Staff lift the rotor out of our vacuum centrifuge by hand, with gloves on, and need a grip on its axis.

The datum is the rotor's flat dish, which runs out to a radius of 52 mm before the tube cone rises. In its middle is a 24 mm hole, 8 mm deep, with a 0.5 mm chamfer. The spindle's tapered end, 15.95 mm at its thickest, comes up this hole to 0.5 mm below the datum.

A clamping knob goes down through the grip. Its shank is 15.5 mm thick, and its 24 mm shoulder bears on the grip 25 mm above the datum. Tightened with 2 N m, it presses with up to 1.2 kN.

The loaded rotor weighs 14 N and is of aluminium 6061. It turns at 2,000 rpm in water and ethanol vapour and is autoclaved at 121 °C; the grip stays on it. Yearly need: 300.

Gloved fingers need an edge to pull on, so the grip is a 30 mm neck under a 40 mm flange. That gives a lip of 5 mm, with 20 mm of height below it and 32 mm of flat dish around it.

A spigot holds it in the rotor. It is 24.06 mm thick for the 24 mm hole, with a taper to start it. I estimate 40 MPa in this press fit, so with friction of 0.15 it holds 40 x π x 24 x 6 x 0.15 = 2.7 kN. The knob's 2 N m asks for at most 2 / 0.012 = 170 N. The spigot ends 0.5 mm above the hole's floor, so the neck's shoulder seats on the dish and passes the clamping force there.

The 16.5 mm bore clears both shank and spindle. I turn the grip from aluminium 6061-T6, like the rotor, so both expand alike in the autoclave, and anodise it.

CAD program (CadQuery, mm):

```python
"""Rotor grip. The rotor is lifted by this, on its axis."""

import cadquery as cq

GRIP_D, GRIP_H, GRIP_FLANGE, GRIP_FLANGE_T, GRIP_BORE, GRIP_SEAT, GRIP_DEEP = 30, 25, 40, 5, 16.5, 24, 8

profile = (
    cq.Workplane("XZ")
    .moveTo(GRIP_BORE / 2, 0.5 - GRIP_DEEP)
    .lineTo(GRIP_SEAT / 2 - 0.5, 0.5 - GRIP_DEEP)
    .lineTo(GRIP_SEAT / 2 + 0.03, 1.5 - GRIP_DEEP)
    .lineTo(GRIP_SEAT / 2 + 0.03, 0)
    .lineTo(GRIP_D / 2, 0)
    .lineTo(GRIP_D / 2, GRIP_H - GRIP_FLANGE_T - 3)
    .tangentArcPoint((GRIP_D / 2 + 3, GRIP_H - GRIP_FLANGE_T), relative=False)
    .lineTo(GRIP_FLANGE / 2 - 1, GRIP_H - GRIP_FLANGE_T)
    .lineTo(GRIP_FLANGE / 2, GRIP_H - GRIP_FLANGE_T + 1)
    .lineTo(GRIP_FLANGE / 2, GRIP_H - 1)
    .lineTo(GRIP_FLANGE / 2 - 1, GRIP_H)
    .lineTo(GRIP_BORE / 2, GRIP_H)
    .close()
)

result = profile.revolve(360, (0, 0, 0), (0, 1, 0))
```
